A gas detector stands on the robot's deck, just ahead of the rear equipment box, and needs a cover against knocks and hosing down. Design its front and roof. Two side plates, 346 mm apart inside, will be cut to your profile and joined to it; they carry the feet.

Measure forward from the box's front wall and up from the deck. The detector fills 44 to 133 mm forward and reaches 100 mm up. Its cables arch to about 135 mm, some 80 mm forward. A 6 mm sample hose leaves to the front, 110 mm left of the middle and 72 mm up, through a rubber grommet of 12 mm.

Another cover begins 209 mm forward. The folded arm hangs over the place, so stay under 225 mm. The detector itself is watertight. Thirty a year.

Front, slope, roof and rear lip are one strip of 2 mm 5052, laser cut and bent three times. At this volume a pressing tool wouldn't pay, and 5052 bends and welds well.

The strip is 346 mm wide, to fit between the side plates. The front stands 175 mm ahead of the box and rises 111 mm. From there the sheet slopes back at about 40° to the roof, 191 mm up. That clears the cables' arch, stays under the arm and sheds water.

At the back a lip of 30 mm turns down, 4 mm short of the box. It stiffens the roof's edge, and the box's own wall closes the rest. A 12 mm hole in the front takes the hose's grommet.

CAD program (CadQuery, mm):

```python
"""Hood. y runs back from the front's outer face, which stands 175 mm ahead of the box; z is up from the deck, and +x is left."""

import cadquery as cq

rim_z = 321
rim_t = 10
deck_t = 16
deck_z = rim_z + rim_t + deck_t
hood_x, hood_y1, hood_top, hood_crest, hood_brow, hood_t = 175, 171, 538, 97, 458, 2

hood_line = [(hood_y1, 0), (hood_y1, hood_top - deck_z), (hood_crest, hood_top - deck_z), (0, hood_brow - deck_z), (0, 0)]
hood_lip_z = hood_top - deck_z - 30
hood_way = (110, 72)
hood_way_d = 12

# the bent sheet, open below and at both sides
hood = (
    cq.Workplane("YZ")
    .polyline(hood_line)
    .close()
    .extrude(hood_x - hood_t, both=True)
    .edges("|X and (not <Z)")
    .fillet(2 * hood_t)
    .faces("<Z or <X or >X")
    .shell(-hood_t)
)

# the back stops at a short lip
hood = hood.cut(
    cq.Workplane("XY", origin=(0, hood_y1, 0))
    .box(2 * hood_x, 4 * hood_t, hood_lip_z, centered=(True, True, False))
)

hood = hood.cut(
    cq.Workplane("XZ").center(*hood_way).circle(hood_way_d / 2).extrude(-hood_t)
)

result = hood
```
